- Job: the bar that holds a wall lamp's round cover plate to the wall, over a flush box.
- Datum: the bar's centre, on the wall.
- Box: 68 mm hole; its two 3.2 mm screws sit 30 mm either side of centre, often not level.
- Wall: two 4.2 mm screws in 6 mm plugs carry the load, and the plugs must stay 10 mm clear of the box's hole.
- Cover plate: 122.6 mm inside diameter, 23.8 deep inside. Two M4 screws come in through its rim, left and right, 9.5 mm off the wall.
- House cable leaves the box beside the bar.
- Load: a pull on the lamp draws each M4 screw away from the wall with 185 N.
- Indoors, dry, against plaster.
- 20,000 a year.

The bar has to level itself on a crooked box and then hand the load to the wall. It is stamped from 2.5 mm soft steel, bent up at both ends and zinc plated.

Two 3.5 x 11 slots take the box screws. One lies along the bar and the other stands upright, which lets the bar be levelled. The 4.5 mm wall holes are 96 apart, which leaves 11 mm between plug and box hole.

The ears are 121 mm over their outsides. The bar is 24 wide but tapers to 12 there, since a 24 mm ear would foul the round cover at its corners. A 1.5 mm collar inside each ear gives the M4 thread 4 mm of length, one diameter.

The cover's rim pulls on each M4 screw 61.9 mm from centre, 13.9 mm outside the wall hole. There, 185 N x 13.9 mm on a modulus of 20.3 mm³ gives about 127 MPa, still under the 140 MPa at which the softest steel of this kind yields. A 10.3 mm hole sits in the middle.

CAD program (FreeCAD, mm):

```python
"""Crossbar."""

import FreeCAD as App
import Part
from FreeCAD import Vector

PLATE_D = 125
SIDE_Z = 9.5
LAMP_HOLE = 10.3
BAR_T, BAR_W, BAR_L, BAR_BEND_R, BAR_WIDE_L, BAR_TAPER_L = 2.5, 24, 121, 1.25, 96, 110
EAR_W, EAR_H, EAR_R, EAR_COLLAR, SIDE_THREAD = 12, 16, 2, 1.5, 4
BOX_PITCH, SLOT_W, SLOT_L, FIX_PITCH, FIX_HOLE = 60, 3.5, 11, 96, 4.5


def bent_block(length, width, z, radius):
    block = Part.makeBox(length, width, EAR_H, Vector(-length / 2, -width / 2, z))
    bends = [e for e in block.Edges if e.BoundBox.ZMax < z + 0.01 and e.BoundBox.YLength > 1]
    return block.makeFillet(radius, bends)


section = bent_block(BAR_L, BAR_W, 0, BAR_BEND_R + BAR_T)
inside = bent_block(BAR_L - 2 * BAR_T, 2 * BAR_W, BAR_T, BAR_BEND_R)

right = [
    (BAR_WIDE_L / 2, -BAR_W / 2), (BAR_TAPER_L / 2, -EAR_W / 2), (BAR_L / 2, -EAR_W / 2),
    (BAR_L / 2, EAR_W / 2), (BAR_TAPER_L / 2, EAR_W / 2), (BAR_WIDE_L / 2, BAR_W / 2),
]
outline = [Vector(x, y, 0) for x, y in right + [(-x, -y) for x, y in right]]
plan = Part.Face(Part.makePolygon(outline + outline[:1])).extrude(Vector(0, 0, EAR_H))

holes = [Part.makeCylinder(LAMP_HOLE / 2, EAR_H)]
x, r = (SLOT_L - SLOT_W) / 2, SLOT_W / 2
slot_wire = Part.Wire([
    Part.LineSegment(Vector(-x, -r, 0), Vector(x, -r, 0)).toShape(),
    Part.Arc(Vector(x, -r, 0), Vector(x + r, 0, 0), Vector(x, r, 0)).toShape(),
    Part.LineSegment(Vector(x, r, 0), Vector(-x, r, 0)).toShape(),
    Part.Arc(Vector(-x, r, 0), Vector(-x - r, 0, 0), Vector(-x, -r, 0)).toShape(),
])
for side, turn in ((-1, 0), (1, 90)):  # on the box's own screws, the upright slot levels the bar
    slot = Part.Face(slot_wire).extrude(Vector(0, 0, EAR_H))
    slot.rotate(Vector(0, 0, 0), Vector(0, 0, 1), turn)
    slot.translate(Vector(side * BOX_PITCH / 2, 0, 0))
    holes.append(slot)
# two screws in plugs, 11 clear of the box's hole, then carry the lamp
for side in (-1, 1):
    holes.append(Part.makeCylinder(FIX_HOLE / 2, EAR_H, Vector(side * FIX_PITCH / 2, 0, 0)))

bar = section.cut(inside).common(plan).cut(holes).removeSplitter()
corners = [e for e in bar.Edges if e.BoundBox.ZMin > EAR_H - 0.01 and e.BoundBox.XLength > 1]
bar = bar.makeFillet(EAR_R, corners)

for side in (1, -1):
    collar = Part.makeCylinder(
        (SIDE_THREAD + BAR_T) / 2,
        EAR_COLLAR,
        Vector(side * (BAR_L / 2 - BAR_T), 0, SIDE_Z),
        Vector(-side, 0, 0),
    )
    bar = bar.fuse(collar)

thread = Part.makeCylinder(SIDE_THREAD / 2, PLATE_D, Vector(-PLATE_D / 2, 0, SIDE_Z), Vector(1, 0, 0))

result = bar.cut(thread).removeSplitter()
Part.show(result)
```
